The nose of an indoor robot needs a dark trim piece that carries three white lights; 60 are needed a year. It covers an opening 224.6 wide and 41 mm high in a 3.3 mm ABS wall, 109.7 to 150.7 mm up the wall from its lower edge. The wall is flat for 85 mm each side of the middle, then curves back at a radius of 520 mm and, from 139 mm out, at 170 mm. Between 127 and 134 mm up it steps back by 5 mm, with 6 mm radii. Two light bars, 208 × 5.6 × 3 mm with round ends, show at 115 and 132.3 mm; a third pane, 204 × 11 × 3 mm, lies sunk at 142.5 mm. Their LED strips sit on a plate 26 mm behind the lower wall's face, held by two 2.9 mm tapping screws. The trim must come off again for repair.

The back has to follow a wall that curves and steps at once, and 60 a year pay for no mould, so it is printed in PA12 and painted black. The face is 304 × 45.5 mm and stands 1.5 mm proud. It reaches 40 mm past the opening at each end, which gives the glue its land, and keeps clear of the formed radii at the step.

The wall steps back from 127 mm up, just where the second bar lies. A raised brow fills the step, so both bars sit flush in one flat face. Each rests on a ledge at least 1 mm wide round its light slot.

Behind, a 224 mm wide box goes through the opening to the plate. Its ends are 8 mm thick and take the two screws. A thin wall between the lower room and the upper light's recess keeps their light apart. The third pane goes in from behind, 15 mm deep. Two notches at the top edge, 140 mm from the middle, are for a prying tool. They lie at the back, against the wall: notches cut 0.5 mm deep into the front would leave 0.85 mm of trim between them and the glue, and no blade would get under the edge. Each is 6 mm wide, reaches 2.5 mm down from the edge, opens a gap of 0.5 mm for a thin blade and leaves 1 mm of trim over it. The glue is kept out of them.

The model, in FreeCAD:

```python
"""Grille. In the front face's frame. It lies on the wall and follows its shoulder; the lamp box goes through."""

import math
import FreeCAD as App
import Part
from FreeCAD import Vector

NOSE, NOSE_FLAT = 344, 85
PLAN = [(520, 6), (170, 24), (106, 45), (260, 35)]
SKIRT_Z, ROOF_Z, ROOF_R = 28, 288, 50
NOSE_DRAFT, SIDE_DRAFT = 2.5, 1.2
SHOULDER = [(0, 157), (50, 158), (82, 163), (118, 187), (150, 204), (182, 210), (220, 204), (250, 189), (280, 169), (305, 157), (325, 155), (350, 155)]  # y, height
STEP, RISE, STEP_R = 5, 7, (6, 6)  # the shoulder's chamfer, and the radii at its foot and its top
GLUE = 0.15  # bond line under everything that is glued to the shell
PLAY = 0.3  # round a printed spigot in its cut-out
GRILLE_W, GRILLE_V, GRILLE_PROUD = 304, (107, 152.5), 1.5
LAMP_W, LAMP_V, LAMP_DEEP = 224, (110, 150.4), 26  # the lamp box behind it
LAMP_ROOM_W = 208
BROW_W, BROW_V = (232, 216), (122, 139, 151.5)  # the raised middle: wide at its root, narrow at its face
BAR_L, BAR_H, BAR_T, BAR_V = 208, 5.6, 3, (115, 132.3)
BEAM_L, BEAM_H, BEAM_V, BEAM_DEEP = 204, 11, 142.5, 15  # the upper, sunk light
BEAM_MOUTH = (220, 8, 145.3)
PRY_X, PRY_W = 140, 6


def sin(degrees):
    return math.sin(math.radians(degrees))


def cos(degrees):
    return math.cos(math.radians(degrees))


def arcs():
    """Each stretch of the plan's quarter: where it starts (run, x, y, heading), its radius (none on the flat) and its length."""
    out, run, x, y, heading = [(0, 0, -NOSE, 0, None, NOSE_FLAT)], NOSE_FLAT, NOSE_FLAT, -NOSE, 0
    for r, turn in PLAN + [(None, 90 - sum(turn for _, turn in PLAN))]:
        r = r or y / (cos(heading + turn) - cos(heading))
        out.append((run, x, y, heading, r, r * math.radians(turn)))
        run, x, y, heading = run + out[-1][5], x + r * (sin(heading + turn) - sin(heading)), y - r * (cos(heading + turn) - cos(heading)), heading + turn
    return out


def plan(run):
    """x, y and heading of the skirt's edge, so far along it from the nose's middle."""
    start, x, y, heading, r, _ = [a for a in arcs() if a[0] <= run][-1]
    if not r:
        return run, y, 0
    end = heading + math.degrees((run - start) / r)
    return x + r * (sin(end) - sin(heading)), y - r * (cos(end) - cos(heading)), end


def draft(heading):
    return SIDE_DRAFT + (NOSE_DRAFT - SIDE_DRAFT) * cos(heading) ** 2


def lean(heading, z):
    return (z - SKIRT_Z) * math.tan(math.radians(draft(heading)))


def on_wall(run, z, sx=1, sy=-1, inset=0):
    """A place on the wall, in the quarter sx, sy: x along it, y up it, z out of it."""
    x, y, heading = plan(run)
    out, d = Vector(sx * sin(heading), sy * cos(heading), 0), inset + lean(heading, z)
    along = Vector(-out.y, out.x, 0)
    normal = out * cos(draft(heading)) + Vector(0, 0, sin(draft(heading)))
    return App.Placement(Vector(sx * x, -sy * y, z) - out * d, App.Rotation(along, normal.cross(along), normal, "ZXY"))


def shoulder_z(y):
    """The height of the shoulder: a smooth curve through its table."""
    k = next(k for k in range(len(SHOULDER)) if abs(y) <= SHOULDER[k + 1][0])
    (y0, z0), (y1, z1) = SHOULDER[k:k + 2]
    s0, s1 = ((SHOULDER[i + 1][1] - SHOULDER[i - 1][1]) / (SHOULDER[i + 1][0] - SHOULDER[i - 1][0]) if 0 < i < len(SHOULDER) - 2 else 0 for i in (k, k + 1))
    t = (abs(y) - y0) / (y1 - y0)
    return z0 + (z1 - z0) * t * t * (3 - 2 * t) + (y1 - y0) * t * (1 - t) * ((1 - t) * s0 - t * s1)


def ring(height, inset):
    """A line right round the shell, at a height or at a height that goes with y."""
    quarter = [plan(a[0] + a[5] * k / count) for a in arcs() for count in [round(a[5] / 24)] for k in range(count)] + [plan(WAIST)]
    half = quarter + [(x, -y, 180 - heading) for x, y, heading in quarter[-2::-1]]
    whole, points, along = [(-x, y, -heading) for x, y, heading in half[:0:-1]] + half[:-1], [], [0.0]
    for (x, y, heading), after in zip(whole, whole[1:] + whole[:1]):
        z = height(y) if callable(height) else height
        d = inset + lean(heading, z)
        points.append(Vector(x - d * sin(heading), y + d * cos(heading), z))
        along.append(along[-1] + math.dist((x, y), after[:2]))
    curve = Part.BSplineCurve()
    curve.interpolate(Points=points, PeriodicFlag=True, Parameters=along)
    return Part.Wire([curve.toShape()])


def skin(inset=0):
    """The outer body, or the body so far inside it, up to its round edge: lower wall, shoulder, upper wall."""
    slope, (low, high) = math.degrees(math.atan2(STEP, RISE)), STEP_R
    tangent = math.tan(math.radians(slope / 2))
    knee = [ring(lambda y: shoulder_z(y) - low * tangent + (low - inset) * sin(a), low - (low - inset) * cos(a)) for a in (0, slope / 2, slope)]
    cove = [ring(lambda y: shoulder_z(y) + RISE + high * tangent - (high + inset) * sin(a), STEP - high + (high + inset) * cos(a)) for a in (slope, slope / 2, 0)]
    skirt, edge = ring(SKIRT_Z, inset), ring(ROOF_Z - ROOF_R, STEP + inset)
    bands = [[skirt, knee[0]], knee, [knee[-1], cove[0]], cove, [cove[-1], edge]]
    faces = [Part.Face(skirt), Part.Face(edge)]
    for band in bands:
        faces += Part.makeLoft(band, False, len(band) == 2, False, 8).Faces
    shell = Part.makeCompound(faces)
    shell.sewShape()
    return Part.makeSolid(shell.Shells[0])


def box(width, height, depth, v, z):
    """A box in the middle of the grille, centred on the height v, from z outwards."""
    return Part.makeBox(width, height, depth, Vector(-width / 2, v - height / 2, z))


def rounded(width, height, r, v, z):
    """A rectangle with round corners, centred on the height v."""
    x, y, k = width / 2, height / 2, r * (1 - math.sqrt(0.5))

    def p(px, py):
        return Vector(px, v + py, z)

    return Part.Wire([edge.toShape() for edge in (
        Part.LineSegment(p(r - x, -y), p(x - r, -y)),
        Part.Arc(p(x - r, -y), p(x - k, k - y), p(x, r - y)),
        Part.LineSegment(p(x, r - y), p(x, y - r)),
        Part.Arc(p(x, y - r), p(x - k, y - k), p(x - r, y)),
        Part.LineSegment(p(x - r, y), p(r - x, y)),
        Part.Arc(p(r - x, y), p(k - x, y - k), p(-x, y - r)),
        Part.LineSegment(p(-x, y - r), p(-x, r - y)),
        Part.Arc(p(-x, r - y), p(k - x, k - y), p(r - x, -y)),
    )])


def slot(length, height, depth, v, z):
    """A slot with round ends, centred on the height v, from z outwards."""
    r = height / 2
    x = length / 2 - r
    outline = Part.Wire([edge.toShape() for edge in (
        Part.LineSegment(Vector(-x, v - r, z), Vector(x, v - r, z)),
        Part.Arc(Vector(x, v - r, z), Vector(x + r, v, z), Vector(x, v + r, z)),
        Part.LineSegment(Vector(x, v + r, z), Vector(-x, v + r, z)),
        Part.Arc(Vector(-x, v + r, z), Vector(-x - r, v, z), Vector(-x, v - r, z)),
    )])
    return Part.Face(outline).extrude(Vector(0, 0, depth))


WAIST = arcs()[-1][0] + arcs()[-1][5]
LAMP_SCREWS = [(side * (LAMP_W + LAMP_ROOM_W) / 4, sum(LAMP_V) / 2) for side in (-1, 1)]

here = on_wall(0, SKIRT_Z).inverse()

# it clears the formed radii
relief = box(GRILLE_W + 8, 2.4 * RISE, 2 * LAMP_DEEP + 8, shoulder_z(NOSE) + RISE / 2 - SKIRT_Z, -LAMP_DEEP - 4)
relief = relief.common(skin(-2 * PLAY).transformed(here.toMatrix()))

wall = box(GRILLE_W + 10, GRILLE_V[1] - GRILLE_V[0] + 10, 2 * LAMP_DEEP + 10, sum(GRILLE_V) / 2, -LAMP_DEEP - 5)
wall = wall.common(skin(-GLUE).transformed(here.toMatrix()))
wall = wall.fuse(relief).removeSplitter()
opening = rounded(LAMP_W, LAMP_V[1] - LAMP_V[0], 3.5, sum(LAMP_V) / 2, -2 * LAMP_DEEP)
wall = wall.cut(Part.Face(opening).extrude(Vector(0, 0, 4 * LAMP_DEEP)))

outline = rounded(GRILLE_W, GRILLE_V[1] - GRILLE_V[0], 4, sum(GRILLE_V) / 2, -LAMP_DEEP)
grille = Part.Face(outline).extrude(Vector(0, 0, 2 * LAMP_DEEP))
grille = grille.common(skin(-GRILLE_PROUD).transformed(here.toMatrix()))
brow = [
    rounded(width, top - LAMP_V[0], 2, (LAMP_V[0] + top) / 2, out)
    for width, top, out in zip(BROW_W, BROW_V[:0:-1], (0.5 - STEP, GRILLE_PROUD + 0.1))
]
grille = grille.fuse(Part.makeLoft(brow, True)).removeSplitter()
grille = grille.cut(wall)

# the sunk upper light
mouth = rounded(BEAM_MOUTH[0], BEAM_MOUTH[1], 1.5, BEAM_MOUTH[2], GRILLE_PROUD + 0.1)
throat = rounded(BEAM_L - 4, BEAM_H - 2, 1.5, BEAM_V, -BEAM_DEEP)
grille = grille.cut(Part.makeLoft([mouth, throat], True))
grille = grille.cut(box(BEAM_L + PLAY, BEAM_H + PLAY, LAMP_DEEP, BEAM_V, -BEAM_DEEP - LAMP_DEEP))

for v in BAR_V:  # seats of the two light bars
    grille = grille.cut(slot(BAR_L + PLAY, BAR_H + PLAY, 2 * BAR_T, v, GRILLE_PROUD - BAR_T - GLUE))
    grille = grille.cut(slot(BAR_L - 4, BAR_H - 2, LAMP_DEEP, v, -LAMP_DEEP))
grille = grille.cut(box(LAMP_ROOM_W, BAR_V[1] - BAR_V[0] + BAR_H + 0.6, LAMP_DEEP, (BAR_V[0] + BAR_V[1]) / 2, -4 - LAMP_DEEP))
for x, y in LAMP_SCREWS:
    grille = grille.cut(Part.makeCylinder(1.15, 10, Vector(x, y, -LAMP_DEEP)))

for side in (-1, 1):  # notches for a prying tool, in the back, against the wall
    notch = Part.makeBox(PRY_W, 6, 1, Vector(-PRY_W / 2, -3, -0.5))
    place = here * on_wall(PRY_X, SKIRT_Z + GRILLE_V[1], side, inset=STEP)
    grille = grille.cut(notch.transformed(place.toMatrix()))

result = grille.removeSplitter()
Part.show(result)
```
